In a toy helicopter a small drive unit hangs under the deck. This connector joins the deck's horizontal pins to the unit's upright axle.

- Take x from the first deck pin, along the piece.
- Two 4.8 mm snap pins pass sideways at x = 0 and 8 mm. Their holes are 4.85 mm with recesses 6.2 x 0.8 mm on both faces.
- At x = 16 mm an upright cross axle, 4.78 mm over arms 1.8 mm thick, is gripped. It crosses the pins' direction at a right angle, and its centre line lies in the middle of the layer.
- The next beam in the layer begins at x = 20.3 mm. The drive unit's roof lies 4.1 mm below the pins' axes, and side layers repeat every 8 mm.
- The axle slides with up to 12 N. The unit weighs 0.33 N and hangs on two such axles.
- 100,000 a year, for indoor play.

Two hole directions in one piece decide the mould. Its halves core the pin holes and the pocket between them, and two slides that meet in the middle core the cross hole. The material is ABS, since the hanging weight is small and the axle's 12 N governs.

Each end has the usual beam section for its own hole: 7.8 mm along the hole and 7.4 mm across. The piece thus stays 0.2 mm above the drive unit. The axle end is rounded at 3.7 mm and stops at x = 19.7, which leaves 0.6 mm to the next beam.

The cross hole clears the axle by 0.07 mm, apart from two flats 4.70 mm apart. A slit 1 mm wide reaches 4.2 mm from the hole's centre toward the pins and lets the flats spring. It stops 1.4 mm short of the nearer pin hole, so the two holes stay separate.

CAD program (FreeCAD, mm):

```python
"""Cross block. Two pin holes along z, and a cross hole along y one step further on."""

import math
import FreeCAD as App
import Part
from FreeCAD import Vector

PITCH = 8
HOLE = 4.85  # pin hole at its waist; the draft opens it to 4.9
CBORE, CBORE_DEEP = 6.2, 0.8  # its counterbore, on both faces
BEAM_T, BEAM_W = 7.8, 7.4  # beam section, along the holes and across them
AXLE, AXLE_ARM = 4.78, 1.8  # cross axle, over its arms and through one
CROSS_PLAY = 0.07  # a cross hole clears the axle by this much, over the arms and across each
GRIP = 0.08  # but for two flats on opposite arms, which spring apart by this much: 5 to 12 N to slide
DRAFT = 0.55
LEAD_IN = 0.3
RELIEF = 1.0
BEAM_RELIEF = 4.2
WEB = 1.2  # between the two pockets that core out a beam from hole to hole
POCKET_W, POCKET_BOSS, POCKET_R = 5.2, 7.25, 0.35


def outline(runs):
    """A closed wire of lines (two points each) and arcs (three points each)."""
    edges = []
    for run in runs:
        points = [Vector(x, y, 0) for x, y in run]
        curve = Part.Arc(*points) if len(points) == 3 else Part.LineSegment(*points)
        edges.append(curve.toShape())
    return Part.Wire(edges)


def whole(half):
    """A closed wire from one half of it, the other half being the same after a half turn."""
    return outline(half + [[(-x, -y) for x, y in run] for run in half])


def flared(wire, deep, taper=DRAFT, both=False):
    """A solid up from a wire, or both up and down, widening by the taper, or narrowing if that is negative."""
    end = wire.makeOffset2D(deep * math.tan(math.radians(taper)), 2).Wires[0]
    sections = [wire, end.translated(Vector(0, 0, deep))]
    if both:
        sections = [end.translated(Vector(0, 0, -deep))] + sections
    return Part.makeLoft(sections, True, True)


def cross(play, flats):
    """Section of the room round a cross axle, with play, and with flats at the ends of its y arms."""
    r, a, f, root = (AXLE + play) / 2, (AXLE_ARM + play) / 2, flats / 2, 0.4
    tip = math.sqrt(r**2 - a**2)
    end = math.sqrt(r**2 - f**2)
    angle = (math.atan2(tip, a) + math.atan2(f, end)) / 2
    mx, my = r * math.cos(angle), r * math.sin(angle)
    bend = a + root * (1 - math.sqrt(0.5))
    return whole([
        [(tip, -a), (r, 0), (tip, a)],
        [(tip, a), (a + root, a)],
        [(a + root, a), (bend, bend), (a, a + root)],
        [(a, a + root), (a, tip)],
        [(a, tip), (mx, my), (end, f)],
        [(end, f), (-end, f)],
        [(-end, f), (-mx, my), (-a, tip)],
        [(-a, tip), (-a, a + root)],
        [(-a, a + root), (-bend, bend), (-a - root, a)],
        [(-a - root, a), (-tip, a)],
    ])


def cross_hole(deep):
    """A cross hole from its waist at z = 0 to its chamfered mouths. Only the flats at the ends of its y arms touch the axle."""
    section = cross(CROSS_PLAY, AXLE - GRIP)
    mouth = flared(section, LEAD_IN, 45).translated(Vector(0, 0, deep - LEAD_IN))
    hole = flared(section, deep, both=True).fuse(mouth)
    return hole.fuse(mouth.rotated(Vector(0, 0, 0), Vector(1, 0, 0), 180))


def slot(start, end, width):
    """A slot along x with round ends, centred on y."""
    r = width / 2
    c = (end - start) / 2 - r
    wire = whole([
        [(c, -r), (c + r, 0), (c, r)],
        [(c, r), (-c, r)],
    ])
    return wire.translated(Vector((start + end) / 2, 0, 0))


def relief(start, end):
    """The slit along x that lets the two sides of a cross hole spring."""
    return slot(start, end, RELIEF)


def pocket():
    """The waisted pocket between two holes of a beam."""
    side, boss = POCKET_W / 2, POCKET_BOSS / 2
    # centre of a corner's rounding, and where that meets the boss
    cy = side - POCKET_R
    cx = PITCH / 2 - math.sqrt((boss + POCKET_R)**2 - cy**2)
    angle = math.atan2(cy, PITCH / 2 - cx)
    tx, ty = PITCH / 2 - boss * math.cos(angle), boss * math.sin(angle)
    middle = (math.pi / 2 - angle) / 2
    mx, my = cx + POCKET_R * math.cos(middle), cy + POCKET_R * math.sin(middle)
    return whole([
        [(tx, -ty), (PITCH / 2 - boss, 0), (tx, ty)],
        [(tx, ty), (mx, my), (cx, side)],
        [(cx, side), (-cx, side)],
        [(-cx, side), (-mx, my), (-tx, ty)],
    ])


def oblong(x0, x1, half):
    """A rectangle from x0 to x1, centred on y."""
    return outline([
        [(x0, -half), (x1, -half)],
        [(x1, -half), (x1, half)],
        [(x1, half), (x0, half)],
        [(x0, half), (x0, -half)],
    ])


def cross_block_eye():
    """The cross block's cross hole with its slit, along y."""
    slit = flared(relief(-BEAM_RELIEF, 0), BEAM_T / 2, both=True)
    return cross_hole(BEAM_T / 2).fuse(slit).transformed(eye.toMatrix())


holes = [(0, 0), (PITCH, 0)]
eye = App.Placement(Vector(2 * PITCH, 0, 0), App.Rotation(Vector(1, 0, 0), 90))

# upper half
part = flared(slot(-BEAM_W / 2, 2 * PITCH + BEAM_W / 2, BEAM_W), BEAM_T / 2, -DRAFT)
part = part.fuse(flared(oblong(1.5 * PITCH, 3 * PITCH, BEAM_T / 2), BEAM_T / 2, -DRAFT)).removeSplitter()

# the end is round about the cross hole
r = BEAM_W / 2
waste = outline([
    [(-PITCH / 2, r), (0, r)],
    [(0, r), (r * math.sqrt(0.5), r * math.sqrt(0.5)), (r, 0)],
    [(r, 0), (2 * PITCH, 0)],
    [(2 * PITCH, 0), (2 * PITCH, PITCH)],
    [(2 * PITCH, PITCH), (-PITCH / 2, PITCH)],
    [(-PITCH / 2, PITCH), (-PITCH / 2, r)],
])
waste = Part.Face(waste.translated(Vector(0, 0, -BEAM_T))).extrude(Vector(0, 0, 2 * BEAM_T))
part = part.cut(waste.transformed(eye.toMatrix()))

part = part.cut(flared(pocket(), BEAM_T / 2).translated(Vector(PITCH / 2, 0, WEB / 2)))
for width, z in ((HOLE, 0), (CBORE, BEAM_T / 2 - CBORE_DEEP)):
    for x, y in holes:
        wide = width / 2 + BEAM_T * math.tan(math.radians(DRAFT))
        part = part.cut(Part.makeCone(width / 2, wide, BEAM_T, Vector(x, y, z)))

part = part.fuse(part.mirror(Vector(0, 0, 0), Vector(0, 0, 1))).removeSplitter()
part = part.cut(cross_block_eye()).removeSplitter()

result = part
Part.show(result)
```
